A servo motor's rear opening needs a cover that comes off whenever the position sensor is set. Positions are from the shaft axis, seen from outside, x right and y up.

- Housing face: 55 x 55, with a 44 mm round opening and three pockets that reach 24.8 from the axis. Four screw heads lie sunk in 6 mm counterbores at (-18.5, 23) and its quarter turns.
- Threads M2.5, 6 deep, at (-24.3, 14.5) and its quarter turns. Nothing may stand out behind the cover.
- A 0.5 mm rubber gasket lies between; it must end at 0.4 however hard the screws are pulled.
- The cover must be earthed through the housing, without a wire.
- The shaft's end stops 0.8 mm inside the housing face, so nothing may stand into the opening beyond that face.
- Cover and gasket together: at most 6 mm long.
- Coolant splash, oil mist, IP64.
- 600 a year.

One raised land answers both the gasket and the earth. It is 47.6 across and 0.4 high, left bare, and rests on the housing in a ring 1.8 mm wide round the opening, broken only by the three pockets. The screws draw metal onto metal there, so the gasket outside it always ends at 0.4, a squeeze of 20 %, and the current has its path. The gasket is fitted greased, so that it can spread: dry, it would grip both faces, and four M2.5 screws might not close the gap. The land ends at the housing's face and keeps clear of the shaft.

The plate is 6061, laser-cut to 55 square, then milled down round the land and countersunk. At 4.6 thick it comes to 5.0 with the gasket. That keeps it stiff between screws 40 mm apart, and leaves over 3 mm of metal below the countersinks. M2.5 x 10 countersunk screws lie flush and enter the housing by 5 mm.

The outer edges are broken by 0.2 and the corners rounded to 1.

The model, in build123d:

```python
"""Rear plate. Its outer face is on top, with X right and Y up as seen from outside; Z = 0 is the face round the land."""

from build123d import *

FRAME = 55
EDGE = 0.2  # broken edge round the outer face
PLATE_R = 1
PLATE_T = 4.6
PLATE_SCREW = (24.3, 14.5)  # left and up from the axis, seen from outside; one of four in a pinwheel
GASKET_GAP = 0.4
PLATE_LAND_D = 47.6
SCREWS = {2.5: (0.45, 2.9, 4.5, 2), 3: (0.5, 3.4, 5.5, 2.5)}
SMALL = 2.5
SUNK_HEAD = 5.6
DOWN = (Align.CENTER, Align.CENTER, Align.MAX)


def pinwheel(y, z):
    """A place and its three images, a quarter turn apart."""
    return [(y, z), (-z, y), (-y, -z), (z, -y)]


with BuildPart() as plate:
    with BuildSketch():
        RectangleRounded(FRAME, FRAME, PLATE_R)
    extrude(amount=PLATE_T)
    chamfer(plate.edges().group_by(Axis.Z)[-1], EDGE)
    Cylinder(PLATE_LAND_D / 2, GASKET_GAP, align=DOWN)
    with Locations([(-y, z, PLATE_T) for y, z in pinwheel(*PLATE_SCREW)]):
        CounterSinkHole(SCREWS[SMALL][1] / 2, SUNK_HEAD / 2, counter_sink_angle=90)

result = plate.part
```
